A servo motor's stator is a ring of twelve separate, identical teeth, each a stack 40 mm long. Design the plain sheet of that stack. Sizes are from the motor axis.

The ring has a 40 mm bore, round a ten-pole magnet rotor. Outside, an aluminium frame of 74 mm bore is shrunk on, 0.10 to 0.15 tight. A 2 mm pin stands 1 mm inward from that bore and must key one tooth, whichever it is. Each tooth is wound before the ring is closed: 70 turns of 0.63 wire between radius 22 and 32, over 0.19 film. A plastic end cap locates by a 1.74 mm peg at radius 34.

Peak torque is 7.16 N m over all twelve teeth. The field alternates at 250 Hz, and at 500 Hz at top speed. Stacks must leave the press in one piece. We use 79 of these sheets a tooth, about 28 million a year.

At 28 million a year only a progressive die makes sense. M400-50A sheet, 0.5 thick, keeps eddy losses moderate at 250 Hz.

The tooth is a T, 6.6 wide. Half its flux turns each way into the yoke, which needs 3.3 mm and has 3.4 at the joints. The 8.2 mm shoe gives the film a ledge at the coil's inner end.

A round tongue of 0.7 radius on one side of the yoke enters a groove on the other with 0.02 play, so the ring closes true. The back is cut to 74.1 for the shrink fit. Every tooth has the 2.1 x 1.2 notch, so any of them can take the key pin. A 1.8 hole receives the cap's peg.

Two half-sheared pegs, 1.5 across and 0.25 high, lie on the tooth's centre line. They press into the next sheet and hold the stack together.

The part in FreeCAD (millimetres):

```python
"""Tooth lamination."""

from math import cos, radians, sin, tan

import FreeCAD as App
import Part
from FreeCAD import Vector

TEETH = 12
SHEET = 0.5
STATOR_D = 74
STATOR_BORE = 40
HALF_PITCH = 180 / TEETH
TOOTH_W, YOKE, SHOE_W, SHOE_TIP, SHOE_ROOT = 6.6, 32.5, 8.2, 20.4, 21.5
TONGUE_R, TONGUE_CIRCLE, NOTCH_W, NOTCH_DEPTH = 0.7, 35.4, 2.1, 1.2
PEG_HOLE = 1.8
PEG_AT = 34
LOCK_D, LOCK_H, LOCK_GRIP, TOOTH_LOCKS = 1.5, 0.25, 0.01, [(0, 24), (0, 30)]  # half-sheared pegs, by which the die presses the sheets into packs
SHRINK_FIT, SEAM_PLAY = 0.1, 0.02
LINER_T = 0.19


def polar(r, angle):
    return Vector(r * cos(radians(angle)), r * sin(radians(angle)), 0)


def upright_edges(shape):
    """The edges that run through the thickness of a sheet."""
    return [e for e in shape.Edges if abs(e.CenterOfMass.z - SHEET / 2) < 1e-6]


def seam_pin(radius, angle):
    """A round pin on the tongue circle, with its seam line turned to -x, clear of the faces that remain."""
    at = polar(TONGUE_CIRCLE, angle)
    return Part.makeCylinder(radius, SHEET, at).rotated(at, Vector(0, 0, 1), 180)


def lamination(blank, locks, end):
    """One sheet of a pack: its pegs are pressed into the pits of the next; the end sheet is pierced there instead, which parts one pack from the next."""
    part = blank.cut([Part.makeCylinder(LOCK_D / 2, SHEET if end else LOCK_H, Vector(x, y, 0)) for x, y in locks])
    if not end:
        part = part.fuse([Part.makeCylinder((LOCK_D + LOCK_GRIP) / 2, LOCK_H, Vector(x, y, SHEET)) for x, y in locks])
    return part.removeSplitter()


def tooth_blank():
    """One T-shaped tooth along +y, with a tongue on one side of its yoke and a groove on the other."""
    back_r, corner = (STATOR_D + SHRINK_FIT) / 2, YOKE * tan(radians(HALF_PITCH))
    half = [
        Vector(SHOE_W / 2, STATOR_BORE / 2 - 2, 0),
        Vector(SHOE_W / 2, SHOE_TIP, 0),
        Vector(TOOTH_W / 2, SHOE_ROOT, 0),
        Vector(TOOTH_W / 2, YOKE, 0),
        Vector(corner, YOKE, 0),
        polar(back_r + 3, 90 - HALF_PITCH),
    ]
    points = half + [Vector(-p.x, p.y, 0) for p in reversed(half)]
    blank = Part.Face(Part.makePolygon(points + points[:1])).extrude(Vector(0, 0, SHEET))
    corners = [e for e in upright_edges(blank) if abs(abs(e.CenterOfMass.x) - TOOTH_W / 2) < 1e-6]
    blank = blank.makeFillet(2 * LINER_T, corners)
    blank = blank.common(Part.makeCylinder(back_r, SHEET))
    blank = blank.cut(Part.makeCylinder(STATOR_BORE / 2, SHEET))

    blank = blank.fuse(seam_pin(TONGUE_R, 90 - HALF_PITCH)).removeSplitter()
    blank = blank.cut(seam_pin(TONGUE_R + SEAM_PLAY, 90 + HALF_PITCH))

    notch = Part.makeBox(NOTCH_W, 2 * NOTCH_DEPTH, SHEET, Vector(-NOTCH_W / 2, back_r - NOTCH_DEPTH, 0))
    notch = notch.makeFillet(0.3, upright_edges(notch))
    peg_hole = Part.makeCylinder(PEG_HOLE / 2, SHEET, Vector(0, PEG_AT, 0))
    return blank.cut([notch, peg_hole])


def make_tooth_lamination():
    return lamination(tooth_blank(), TOOTH_LOCKS, end=False)


result = make_tooth_lamination()
Part.show(result)
```
